- Four of these run inside a robot's balance spring. Each pair joins a yoke at one end to a cup at the far end, so that pulling on the yokes squeezes the coil.
- Ends: blind seats of 10.2 mm bore, 7 mm deep, in yoke and cup; their floors lie 282 mm apart. Behind each floor is a 5 mm web with a 5.5 mm hole.
- Between them the rod slides through a dry bush of 10.06 mm bore, by 170 mm a stroke.
- Load: tension only. The spring reaches 1,675 N in an overrun, shared by two rods.
- Spray-booth air; no lubrication.
- 1,200 a year.

Each rod pulls 840 N at the most, 14 MPa round the tapped holes of a 10 mm bar, so the bush sets the diameter and not the strength. Bright drawn C45 comes straight, smooth and slightly under 10 mm, and slides in the bush without turning or grinding. It is sawn, faced to 282 mm and blackened.

The faced ends stand on the floors of their seats, so equal lengths make both rods of a pair share the pull.

Each end has an M5 thread, 13 mm deep. An M5 × 16 screw through the 5 mm web engages 11 mm, more than twice its diameter. On its 14.2 mm² the pull is 59 MPa. An internal thread leaves the outside plain, so the rod passes through the bush during assembly. Small chamfers protect the bush's lining.

The part in build123d (millimetres):

```python
"""Tie rod."""

import math
from functools import cache
from typing import NamedTuple
from build123d import *

X, Y, Z = Vector(1, 0, 0), Vector(0, 1, 0), Vector(0, 0, 1)
ADD = Mode.ADD
CUT = Mode.SUBTRACT
THREADS = {3: (0.5, 2.5, 3.4, 5.5), 4: (0.7, 3.3, 4.5, 7), 5: (0.8, 4.2, 5.5, 8.5), 6: (1, 5, 6.6, 10), 8: (1.25, 6.8, 9, 13),
           10: (1.5, 8.5, 11, 16), 12: (1.75, 10.2, 13.5, 18)}  # pitch, tap drill, clearance hole, cap head


def across(axis, at):
    """The plane square to an axis. Sketches on it read (y, z), (x, z) or (x, y)."""
    return Plane.YZ.offset(at) if axis == X else Plane.XZ.offset(-at) if axis == Y else Plane.XY.offset(at)


def spots(axis, at, points=((0, 0),)):
    return [across(axis, at).from_local_coords(p) for p in points]


def outline(*corners):
    """A face through corners (x, y), or (x, y, radius) where they are rounded."""
    points, runs = [Vector(c[0], c[1]) for c in corners], []
    for k, corner in enumerate(corners):
        here = points[k]
        back, on = (points[k - 1] - here).normalized(), (points[(k + 1) % len(points)] - here).normalized()
        if len(corner) == 2:
            runs.append([here])
            continue
        half, r = math.acos(back.dot(on)) / 2, corner[2]
        runs.append([here + back * (r / math.tan(half)), here + (back + on).normalized() * (r / math.sin(half) - r), here + on * (r / math.tan(half))])
    return joined(runs)


def joined(runs):
    edges = []
    for run, then in zip(runs, runs[1:] + runs[:1]):
        edges += [Edge.make_three_point_arc(*run)] if len(run) == 3 else []
        edges += [Edge.make_line(run[-1], then[0])] if (run[-1] - then[0]).length > 1e-6 else []
    face = Face(Wire(edges))
    return face if face.normal_at().Z > 0 else -face


def spun(profile, axis=Z, at=(0, 0, 0), mode=ADD):
    """Revolves a half section of (radius, station) corners about an axis through a point."""
    radial = Z if axis != Z and axis != -Z else X
    radial = X if abs(axis.dot(radial)) > 0.999 else (radial - axis * axis.dot(radial)).normalized()
    revolve(Plane(at, x_dir=radial, z_dir=radial.cross(axis)) * outline(*profile), Axis(at, axis), mode=mode)


class Holes(NamedTuple):
    mouths: list
    out: Vector  # the way out of the metal
    d: float
    depth: float
    kind: str = "plain"  # or "tapped" (blind), "through" (tapped right through), "fit" (H7)
    sink: tuple = (0, 0)  # counterbore: diameter, depth
    lead: float = 0  # chamfer at the mouth
    fine: float = 0  # pitch, if it isn't coarse

    @property
    def thread(self):
        """Pitch and tap drill."""
        return (self.fine, self.d - self.fine) if self.fine else THREADS[self.d][:2]

    @property
    def drilled(self):
        return self.depth + 2.5 * self.thread[0] if self.kind == "tapped" else self.depth


def tapped(mouths, out, m, depth):
    return Holes(mouths, out, m, depth, "tapped")


def drill(*patterns):
    for holes in patterns:
        r, (sink_d, sunk) = holes.d / 2, holes.sink
        mouth = [(sink_d / 2, 0), (sink_d / 2, -sunk), (r, -sunk)] if sunk else [(r + holes.lead, 0), (r, -holes.lead)] if holes.lead else [(r, 0)]
        core = holes.thread[1] / 2 if holes.kind == "tapped" else 0
        tip = [(core, -holes.depth), (core, -holes.drilled)] if core else []
        tool = Solid.revolve(Plane.XZ * outline((0, 0), *mouth, (r, -holes.depth), *tip, (0, -holes.drilled)), 360, Axis.Z)
        with Locations(*[Plane(p, z_dir=holes.out) for p in holes.mouths]):
            add(tool, mode=CUT)


CUP_CROWN = 12
TIE_D = 10
TIE_L = 282
TIE_SEAT = (10.2, 7)
TIE_SCREW = (5, 16)


def make_turned(profile, *patterns):
    with BuildPart() as piece:
        spun(profile)
        drill(*patterns)
    return piece.part


TIE_WEB = CUP_CROWN - TIE_SEAT[1]
TIE_PROFILE = [(0, 0), (TIE_D / 2 - 0.5, 0), (TIE_D / 2, 0.5), (TIE_D / 2, TIE_L - 0.5), (TIE_D / 2 - 0.5, TIE_L), (0, TIE_L)]
TIE_THREADS = [tapped(spots(Z, z), out, TIE_SCREW[0], TIE_SCREW[1] - TIE_WEB + 2) for z, out in ((0, -Z), (TIE_L, Z))]


@cache
def make_tie_rod():
    return make_turned(TIE_PROFILE, *TIE_THREADS)


result = make_tie_rod()
```
